Steel guide rails are screwed to aluminium profiles on our gantry robot, and something inside the profile's slot has to hold the M8 screws.

The slot has an 8.2 mm opening through a 4.5 mm lip. Behind that is a cavity 17 mm wide and 8.5 mm high, with a groove 1 mm deep along its floor under the screws. It is open only at the profile's ends. Each rail has 16 screws on one line: 14 at 85 mm pitch about its middle, and one more at 582.5 mm to either side. The screws reach 8 mm past the lip and are tightened to about 17 kN. Ten of the rails are 1,205 mm long and butt end to end, five in a row; two more stand alone with the same holes. The lip is 6063-T6 and must not yield. 720 are needed a year.

Loose slot nuts would be the obvious answer, but a nut 13.5 mm wide and 22 mm long bears on only about 117 mm² of lip. At 17 kN that is 146 MPa, too near the yield of 6063-T6. It would also mean lining up 16 nuts under each rail.

One continuous strip solves both. At 16 mm wide it bears on 7.8 mm of lip. Through 8 mm of steel the clamping spreads at about 45°, so each screw presses on some 24 mm of the strip's length. The pressure is then about 91 MPa, little more than half of the 170 MPa that 6063-T6 takes before it yields. All 16 threads arrive in register at once.

It is 8 mm thick, so the screws engage over their full 8 mm and it still slides in the 8.5 mm cavity. A tip that runs slightly long finds the groove.

The strip is 1,203 mm long, 2 mm less than the butting rails. Sawn ends therefore never push the next strip out of line with its holes. Bright flat S235 needs only sawing, drilling and tapping, then zinc plating.

CAD program (CadQuery, mm):

```python
"""Rail strip."""

import cadquery as cq

RAIL_PITCH = 85
RAIL_L = 1205
RAIL_END_SCREW = 20
RAIL_COUNT = 14
RAIL_HOLES = sorted([RAIL_PITCH * (k - (RAIL_COUNT - 1) / 2) for k in range(RAIL_COUNT)]
                    + [s * (RAIL_L / 2 - RAIL_END_SCREW) for s in (-1, 1)])
STRIP_8 = (16, 8)
RAIL_STRIP_L = 1203
width, thickness = STRIP_8
length = RAIL_STRIP_L
holes = RAIL_HOLES
d = 8

strip = (
    cq.Workplane("XY")
    .rect(length, width)
    .extrude(-thickness)
    .pushPoints([(x, 0) for x in holes])
    .hole(d)
)

result = strip
```
